Behind an electron microscope's column, three ion pumps are held by an upright post of folded steel that rises to 792 mm above a sprung steel plate, and this part joins post and plate, 60 times a year. Measured from the post's front face, the post is 156 mm wide, its sides run back 45 mm, and flanges then turn outward to 115 mm each side of the middle, their backs at 48.5 mm; a valve flange stands 27 mm in front, and the sprung plate ends 65 mm behind. Pumps and housing weigh about 43 kg, centred some 70 mm in front of that face, and in the worst case the post carries all of it.

The load hangs in front of the post and tries to tip it forward, so the foot reaches as far forward as the valve allows. It is a flat plate, 242 × 82 mm, from 24 mm in front to 58 mm behind. That leaves 3 mm to the valve flange and 7 mm to the plate's edge. It also stands out 6 mm beside the post's flanges and 9.5 mm behind them, which gives room for the weld.

Tipping about the front edge, 43 × 9.81 = 422 N at 46 mm is held by the rear bolts, also 46 mm from that edge, so each of the two takes 211 N. The four M8 holes lie 100 mm to each side, where the heads clear the post by 15 mm.

I use 9.53 mm S235, cut by laser, because stiffness counts: 0.1 mm of give over the foot's depth is 1 mm at the top of the post. It is powder-coated after welding.

The model, in FreeCAD:

```python
"""Stand foot."""

import FreeCAD as App
import Part
from FreeCAD import Vector

CLEARANCE = 8.4
STAND_FOOT_T = 9.53

foot = Part.makeBox(242, 82, STAND_FOOT_T, Vector(-121, -24, 0))
foot = foot.makeFillet(5, [e for e in foot.Edges if e.BoundBox.ZLength > STAND_FOOT_T / 2])

holes = [
    Part.makeCylinder(CLEARANCE / 2, STAND_FOOT_T + 0.2, Vector(x, y, -0.1))
    for x in (-100, 100)
    for y in (-12, 22)
]

result = foot.cut(holes)
Part.show(result)
```
